Vacuum has to cross from a hose fitting outside a robot's wrist to an air block inside it. The part lies on a straight line out from the centre of the wrist's neck; measure along that line. The block has a Ø4.1 hole from 0.5 to 6.5 mm, which opens to Ø5.5 beyond. The neck's wall has a Ø5.1 hole from 41.5 to 44.5 mm, with a Ø10 spot face outside. Wires pass between the two. The part is put in from outside, after the block, and must be airtight at both holes. The fitting has an M5 stud, 4 mm long, and seals on a flat face of Ø8. A snagged hose pulls with 150 N at 45° to the line, through a point 7 mm beyond the fitting's seat. 3,000 arms a year, one in each.

Because it goes in from outside, its diameters grow outward: a Ø4 tip in the block, a Ø5 shank through the wall, and a Ø9 head, 7 mm long, that stops on the spot face. Tip and shank fit their holes with 0.05 mm all round for retaining compound, which holds and seals in one step.

The head takes the M5 thread, 4.2 mm deep, and gives the fitting its flat face. A 2.5 mm bore runs through the rest.

The snagged hose pulls 106 N sideways, 14 mm outside the wall. That bends the shank with 1,485 N mm ÷ 11.5 mm³ = 129 MPa, well under the 300 or so of half-hard brass. C360 also suits the long, slender turning and the small bore. It is turned in two stages from the tip, so that the thin shank is never left unsupported.

CAD program (build123d, mm):

```python
"""Inlet stem. It carries the hose's fitting. Retaining compound bonds and seals it in the port's neck and in the inlet block."""

from build123d import *

PITCH = {2: 0.4, 3: 0.5, 4: 0.7, 5: 0.8, 6: 1, 8: 1.25}
AIR_PIPE = 4
AIR_PIPE_EDGE = 0.3
INLET_FACE = 44.5
INLET_HEAD, INLET_SHANK, INLET_SHOULDER, INLET_TIP, INLET_BORE, INLET_PORT_THREAD = (9, 7), 5, 7, 2.5, 2.5, 4.2


def outline(points, plane=Plane.XZ):
    """A closed outline through (x, y) or (x, y, corner radius)."""
    with BuildSketch(plane) as sketch:
        with BuildLine():
            Polyline(*[p[:2] for p in points], close=True)
        make_face()
        for x, y, radius in (p for p in points if len(p) == 3):
            fillet(sketch.vertices().sort_by_distance((x, y, 0))[0], radius)
    return sketch.sketch


def turned(points):
    """A solid of revolution about z, from its (radius, z) outline."""
    with BuildPart() as part:
        revolve(outline(points), Axis.Z)
    return part.part


def tap_drill_depth(thread, pitch):
    return thread + 1.5 * pitch + 0.1


def tapped_hole(d, thread, pitch=None, depth=None):
    """A blind thread down from z = 0, with the tap drill's hole beyond it."""
    pitch = pitch or PITCH[d]
    core, depth = (d - pitch) / 2, depth or tap_drill_depth(thread, pitch)
    return turned([(0, 0), (d / 2, 0), (d / 2, -thread), (core, -thread), (core, -depth), (0, -depth - 0.6 * core)])


INLET_TOP = INLET_FACE + INLET_HEAD[1]


def inlet_stem_outline():
    tip, shank, head = AIR_PIPE / 2, INLET_SHANK / 2, INLET_HEAD[0] / 2
    return [(tip - AIR_PIPE_EDGE, INLET_TIP), (tip, INLET_TIP + AIR_PIPE_EDGE), (tip, INLET_SHOULDER), (shank, INLET_SHOULDER), (shank, INLET_FACE),
            (head, INLET_FACE), (head, INLET_TOP - AIR_PIPE_EDGE), (head - AIR_PIPE_EDGE, INLET_TOP)]


with BuildPart() as part:
    revolve(outline([(INLET_BORE / 2, INLET_TIP), *inlet_stem_outline(), (INLET_BORE / 2, INLET_TOP)]), Axis.Z)
    with Locations((0, 0, INLET_TOP)):
        add(tapped_hole(5, INLET_PORT_THREAD), mode=Mode.SUBTRACT)

result = part.part
```
